This part closes the front of a small servo motor, bolts it to a machine and holds its front bearing. 20,000 are needed a year.

Measured from the mounting face, rearward positive:
- Machine: 40 mm square pad, 30 H7 through bore, two M4 screws on a 46 mm circle at 45° and 225°. Their heads bear on this part from behind.
- Bearing 8 x 19 x 6, from -1 to 5 mm, with a 19 x 1 bore circlip behind it. A shaft circlip 14 mm across turns in front of it.
- Motor housing: flat face at 7.5 mm, bore 36.4 H7. Two M3 screws arrive from behind at 135° and 315° on the same circle, their tips at 2 mm.
- Winding: reaches forward to 8.15 mm at radius 15.8 to 16.75, and fills the housing's bore from 9.25 mm.
- Loads: 35 N across the bearing, up to 40 N along it with its preload, 0.76 N m of torque.
- The bearing's seat must be true within 0.02 mm to the pilot that enters the machine's bore.

One piece has to line up machine, bearing and housing. At 20,000 a year I die-cast it in A380 with 1 degree of draft, then turn the fits.

The 30 h7 pilot stands 2.5 mm proud, and the bearing sits partly inside it, so the shield adds only 7.5 mm to the motor's length behind the face. A 16 mm recess leaves a shoulder for the bearing's outer ring and 1 mm round the shaft circlip. The seat is 19.02 mm, for a bonded ring, and a groove behind it takes the bore circlip.

The M4 ears are 5 mm thick. Behind them the two corners are scalloped to admit screw heads and key. The other two stay full and give each M3 screw 5.5 mm of thread.

A 1.5 mm long spigot, 0.03 mm under the housing's bore, centres the housing. The ring-shaped hollow between hub and rim clears the winding and avoids a thick lump of casting.

The part in CadQuery (millimetres):

```python
"""Front shield."""

import cadquery as cq

FRAME = 40
CORNER_R = 2
SCALLOP_EDGE, SCALLOP_ROOT, SCALLOP_R, SCALLOP_LIP_R = 12, 13, 4, 1  # room for an M4 head and its key
BOLT_CIRCLE = 46
MOUNT_HOLE, MOUNT_ANGLE = 4.5, 45
TIE_THREAD = 3
TIE_ANGLE = 135
LEAD_IN = 0.3
DRAFT = 1
SPIGOT_L, SPIGOT_PLAY = 1.5, 0.03
FRONT_L, EAR_T = 7.5, 5
PILOT_D, PILOT_H = 30, 2.5
BOSS_D, BOSS_H, RECESS_D = 20, 4.5, 16
FRONT_HUB_END, FRONT_HUB_FACED = 8, 28
FRONT_POCKET = [(12, 9.5, 0), (12.7, 0.3, 1), (16.2, 2.4, 1), (17.3, 9.5, 0)]  # radius, z, corner; it clears the potted end turns
FRONT_BEARING, FRONT_BEARING_Z = (8, 19, 6, 11.5), -1  # its face lies open in the recess
FRONT_SEAT = FRONT_BEARING[1] + 0.02  # the outer ring is bonded against its shoulder with retaining compound, so thrust can't shift it
BORE_CLIP_GROOVE = 20
BORE_CLIP_SLOT = 1.1
HOUSING_LAND = 36.4


def outline(corners):
    """A closed wire through corners (u, v, radius)."""
    wire = cq.Wire.makePolygon([cq.Vector(u, v, 0) for u, v, _ in corners], close=True)
    for u, v, radius in corners:
        if radius:
            corner = min(wire.Vertices(), key=lambda p: (p.Center() - cq.Vector(u, v, 0)).Length)
            wire = wire.fillet2D(radius, [corner])
    return cq.Workplane("XY").add(wire).toPending()


def frame_corners(scallops):
    """The frame's square, with a scallop at each corner whose angle is listed."""
    half, corners = FRAME / 2, []
    for quarter in range(4):
        scallop = [(half, SCALLOP_EDGE, SCALLOP_LIP_R), (SCALLOP_ROOT, SCALLOP_ROOT, SCALLOP_R), (SCALLOP_EDGE, half, SCALLOP_LIP_R)]
        for x, y, radius in scallop if 45 + 90 * quarter in scallops else [(half, half, CORNER_R)]:
            corners.append((*[(x, y), (-y, x), (-x, -y), (y, -x)][quarter], radius))
    return corners


BODY_CORNERS = frame_corners((MOUNT_ANGLE, MOUNT_ANGLE + 180))

seat, seat_end = FRONT_SEAT / 2, FRONT_BEARING_Z + FRONT_BEARING[2]
spigot, spigot_end = (HOUSING_LAND - SPIGOT_PLAY) / 2, FRONT_L + SPIGOT_L

ears = outline(frame_corners(())).extrude(EAR_T, taper=DRAFT)
body = outline(BODY_CORNERS).extrude(FRONT_L, taper=DRAFT)

pilot = (
    cq.Workplane("XZ")
    .polyline([
        (0, -BOSS_H), (BOSS_D / 2 - LEAD_IN, -BOSS_H), (BOSS_D / 2, LEAD_IN - BOSS_H), (BOSS_D / 2, -PILOT_H),
        (PILOT_D / 2 - LEAD_IN, -PILOT_H), (PILOT_D / 2, LEAD_IN - PILOT_H), (PILOT_D / 2, 0), (0, 0),
    ])
    .close()
    .revolve(360, (0, 0, 0), (0, 1, 0))
)
hub = (
    cq.Workplane("XZ")
    .polyline([
        (0, FRONT_L), (spigot, FRONT_L), (spigot, spigot_end - LEAD_IN), (spigot - LEAD_IN, spigot_end),
        (FRONT_HUB_FACED / 2, spigot_end), (FRONT_HUB_FACED / 2, FRONT_HUB_END), (0, FRONT_HUB_END),
    ])
    .close()
    .revolve(360, (0, 0, 0), (0, 1, 0))
)

pocket = (
    outline(FRONT_POCKET)
    .revolve(360, (0, 0, 0), (0, 1, 0))
    .rotate((0, 0, 0), (1, 0, 0), 90)
)

# recess, bearing seat and circlip groove
bore = (
    cq.Workplane("XZ")
    .polyline([
        (0, -BOSS_H), (RECESS_D / 2, -BOSS_H), (RECESS_D / 2, FRONT_BEARING_Z), (seat, FRONT_BEARING_Z), (seat, seat_end),
        (BORE_CLIP_GROOVE / 2, seat_end), (BORE_CLIP_GROOVE / 2, seat_end + BORE_CLIP_SLOT), (seat, seat_end + BORE_CLIP_SLOT),
        (seat, FRONT_HUB_END - LEAD_IN), (seat + LEAD_IN, FRONT_HUB_END), (0, FRONT_HUB_END),
    ])
    .close()
    .revolve(360, (0, 0, 0), (0, 1, 0))
)

mount_holes = (
    cq.Workplane("XY")
    .polarArray(BOLT_CIRCLE / 2, MOUNT_ANGLE, 360, 2)
    .circle(MOUNT_HOLE / 2)
    .extrude(FRAME, both=True)
)
tie_holes = (
    cq.Workplane("XY")
    .polarArray(BOLT_CIRCLE / 2, TIE_ANGLE, 360, 2)
    .circle(TIE_THREAD / 2)
    .extrude(FRAME, both=True)
)

result = (
    ears.union(body)
    .union(pilot)
    .union(hub)
    .cut(pocket)
    .cut(bore)
    .cut(mount_holes)
    .cut(tie_holes)
)
```
